- The visible face of a display figure: it frames screen and camera, and runs back past round ears of 81 mm.
- Datum: the nod axis through the ears.
- Screen: 108 × 176 × 8.4 mm, upright, centred 25.5 mm below the datum, on 0.7 mm of foam tape. About 101 × 170 mm shows.
- Camera board: 40 × 9 mm, lens 69 mm above the datum, screw holes 32 mm apart.
- A sheet carrier slides up from below and closes the back, 82 mm forward, with M3 screws 28 mm either side, 72 above and 124 below. Its cheeks, 61 mm either side, run back to the ears.
- Each cheek has an M3 thread 6 mm behind and 49.5 below the datum.
- A 2 mm top plate sits flush, on M3 screws 22 mm either side, 58 and 76 forward.
- Painted; touched by visitors. 40 a year, no tooling budget.

Pockets from behind, a rounded front and two curling rails in a single piece would need a mould with slides. Forty a year don't pay for one, so the frame is printed in PA12 powder and painted.

The front is 130 × 224 mm with a 9 mm rounded rim. A 3.5 mm bezel surrounds the window. Behind it a pocket, 1.2 mm larger than the screen all round and 10.5 mm deep, leaves 1.4 mm for a soft gasket, so the carrier presses the screen without stressing its glass. The camera has its own pocket and a flared 7 mm lens hole.

The rails sweep back over the cheeks and round the ears. They are 3.4 mm thick at the sides and open below, so the carrier can slide up behind them. Such long rails would spring outward, so a set screw pins each tail to its cheek. The tail's hole is printed at 2.5 mm and tapped M3, so that the screw's thread grips both tail and cheek; the tail is held against the cheek while the screw is run in. A plain 3.4 mm hole, 0.4 mm wider than the thread, would stop the tail only from moving up, down, forward or back: a set screw has no head, so the tail could still slide outward off it. The thread is cut straight into the PA12, because the tail is too thin for a 5 mm insert and the screw holds only the rail's own spring.

A 6 mm bridge joins the rails and carries the top plate. The M3 screws of carrier and top plate go into brass inserts, because these joints are reopened for service.

The model, in CadQuery:

```python
"""Face frame. The bezel round screen and camera, with two rails that run back over the cheeks and curl round the ears."""

import math
import cadquery as cq

SIDES = (1, -1)  # the figure's own left and right
PITCH = {2: 0.4, 2.5: 0.45, 3: 0.5, 4: 0.7, 5: 0.8, 6: 1, 8: 1.25, 10: 1.5, 12: 1.5}
PLAY = 0.6  # between pieces that are cut, folded or printed, and coated
PLATE = 2
HEAD_HALF, HEAD_BOTTOM, HEAD_TOP, HEAD_R, RIM_R = 65, -138, 86, 21, 9
FACE_Y, RIM_Y, BEZEL = -96, -82, 3.5
WINDOW, WINDOW_Z, WINDOW_R, WINDOW_BOW, WINDOW_LIP = (101, 170), -25.5, 7, 2.5, 2
CAMERA_Z, LENS_HOLE, CAMERA_PITCH = 69, 7, 32
SCREEN = (108, 176, 8.4)
SCREEN_ROOM = 1.2
CAMERA_BOARD, CAMERA_SEAT = (40, 9, 1.2), -89
CHEEK_X = 61
BAND = [(-34, HEAD_TOP), (-8, 84), (18, 73.5), (36, 51), (49, 22), (53, -4), (37, -36), (8, -53), (-18, -63.5)]  # the frame's rails, which sweep round the ears
BAND_STEPS, BAND_FADE, TAIL_R = 40, 0.55, 2
BAND_INNER = [(RIM_Y, 51, 6), (9, 60.5, 4), (35, 35, 40), (49, 0, 40), (33, -30, 30), (4, -47, 30), (-19, -62)]
BAND_DEPTH = 32
BAND_UNDER = 65
CROWN_HALF = 36
CROWN_Y = (-86, -16)
BRIDGE_T = 6
TAIL_PIN, TAIL_PIN_AT = 3, (6, -49.5)  # a set screw pins each rail's tail to its cheek
CROWN_SCREWS = [(s * 22, y) for s in SIDES for y in (-76, -58)]
FRAME_SCREW_X, FRAME_SCREW_Z, INSERT_M3 = 28, (72, -124), 5


def band_sections():
    """Cross-sections of the left rail: its outer edge is rounded like the frame's corner, and ever less toward the tail."""
    end = (BAND[-1][0] - BAND[-2][0], BAND[-1][1] - BAND[-2][1])
    path = cq.Workplane("YZ").spline(BAND, tangents=[(1, 0), end]).val()
    for k in range(BAND_STEPS + 1):
        share = k / BAND_STEPS
        r = TAIL_R + (HEAD_R - TAIL_R) * math.cos(min(share / BAND_FADE, 1) * math.pi / 2) ** 2
        bulge = r * math.sqrt(0.5)
        plane = cq.Plane(path.positionAt(share), cq.Vector(1, 0, 0), path.tangentAt(share) * -1)
        yield (
            cq.Workplane(plane)
            .moveTo(CROWN_HALF, 0)
            .lineTo(HEAD_HALF - r, 0)
            .threePointArc((HEAD_HALF - r + bulge, bulge - r), (HEAD_HALF, -r))
            .lineTo(HEAD_HALF, -BAND_DEPTH)
            .lineTo(CROWN_HALF, -BAND_DEPTH)
            .close()
            .val()
        )


def window():
    """Straight at the sides, and bowed at top and bottom."""
    w, h = WINDOW[0] / 2, WINDOW[1] / 2
    return (
        cq.Workplane("XZ", origin=(0, FACE_Y, WINDOW_Z))
        .moveTo(w, h - WINDOW_BOW)
        .threePointArc((0, h), (-w, h - WINDOW_BOW))
        .lineTo(-w, WINDOW_BOW - h)
        .threePointArc((0, -h), (w, WINDOW_BOW - h))
        .close()
        .extrude(-BEZEL)
        .edges("|Y")
        .fillet(WINDOW_R)
    )


def pocket(w, h, z, depth):
    """A rounded pocket, cut from the rim toward the face."""
    return cq.Workplane("XZ", origin=(0, RIM_Y, z)).rect(w, h).extrude(depth).edges("|Y").fillet(1)


height, middle = HEAD_TOP - HEAD_BOTTOM, (HEAD_TOP + HEAD_BOTTOM) / 2
rail = cq.Workplane(obj=cq.Solid.makeLoft(list(band_sections())))
part = (
    cq.Workplane("XZ", origin=(0, FACE_Y, middle))
    .rect(2 * HEAD_HALF, height)
    .extrude(FACE_Y - BAND[0][0])
    .edges("|Y")
    .fillet(HEAD_R)
    .faces("<Y")
    .edges()
    .fillet(RIM_R)
    .union(rail)
    .union(rail.mirror("YZ"))
)

# The cheeks show inside the rails, and slide up behind them from below
corners = [p[:2] for p in BAND_INNER] + [(BAND_INNER[-1][0], HEAD_BOTTOM - 1), (RIM_Y, HEAD_BOTTOM - 1)]
inner = cq.Sketch().polygon([*corners, corners[0]])
for y, z, radius in BAND_INNER[:-1]:
    inner = inner.reset().vertices(cq.selectors.NearestToPointSelector((y, z, 0))).fillet(radius)
part = part.cut(
    cq.Workplane("YZ", origin=(-HEAD_HALF - 1, 0, 0)).placeSketch(inner.reset()).extrude(2 * (HEAD_HALF + 1))
)
part = part.cut(
    cq.Workplane("XY", origin=(0, RIM_Y, HEAD_BOTTOM))
    .box(2 * (CHEEK_X + PLAY), 200, BAND_UNDER - HEAD_BOTTOM, centered=(True, False, False))
)
roof = HEAD_TOP - PLATE - BRIDGE_T
part = part.cut(
    cq.Workplane("XY", origin=(0, RIM_Y, 0))
    .box(2 * (CHEEK_X - 4), CROWN_Y[1] - RIM_Y, roof, centered=(True, False, False))
    .faces(">Z")
    .edges("|Y")
    .fillet(10)
)
# printed at 2.5, then tapped M3: the set screw has no head to hold the tail
part = part.cut(
    cq.Workplane("YZ", origin=(-HEAD_HALF, *TAIL_PIN_AT))
    .circle((TAIL_PIN - PITCH[TAIL_PIN]) / 2)
    .extrude(2 * HEAD_HALF)
)

# Seat for the crown, on a bridge between the rails
for y, z in ((CROWN_Y[0], HEAD_TOP - PLATE), (CROWN_SCREWS[1][1] + 7, roof - 1)):
    part = part.cut(
        cq.Workplane("XY", origin=(0, y, z)).box(2 * CROWN_HALF, 100, 20, centered=(True, False, False))
    )
part = part.cut(
    cq.Workplane("XY", origin=(0, 0, HEAD_TOP)).pushPoints(CROWN_SCREWS).circle(4 / 2).extrude(-(PLATE + BRIDGE_T))
)

# Window, and the pocket of the 7 inch screen
part = part.cut(window())
part = part.newObject(part.faces("<Y").val().innerWires()[0].Edges()).chamfer(WINDOW_LIP)
part = part.cut(
    pocket(SCREEN[0] + 2 * SCREEN_ROOM, SCREEN[1] + 2 * SCREEN_ROOM, WINDOW_Z, RIM_Y - FACE_Y - BEZEL)
)

# The camera's pocket opens into the screen's
part = part.cut(pocket(CAMERA_BOARD[0] + 1, CAMERA_BOARD[1] + 4, CAMERA_Z, RIM_Y - CAMERA_SEAT))
part = (
    part.copyWorkplane(cq.Workplane("XZ", origin=(0, FACE_Y, 0)))
    .pushPoints([(0, CAMERA_Z)])
    .cskHole(LENS_HOLE, LENS_HOLE + 4, 90, depth=RIM_Y - FACE_Y)
)
part = part.cut(
    cq.Workplane("XZ", origin=(0, CAMERA_SEAT, 0))
    .pushPoints([(s * CAMERA_PITCH / 2, CAMERA_Z) for s in SIDES])
    .circle(1.7 / 2)
    .extrude(6)
)
part = part.cut(
    cq.Workplane("XZ", origin=(0, RIM_Y, 0))
    .pushPoints([(s * FRAME_SCREW_X, z) for s in SIDES for z in FRAME_SCREW_Z])
    .circle(4 / 2)
    .extrude(INSERT_M3 + 2)
)

result = part
```
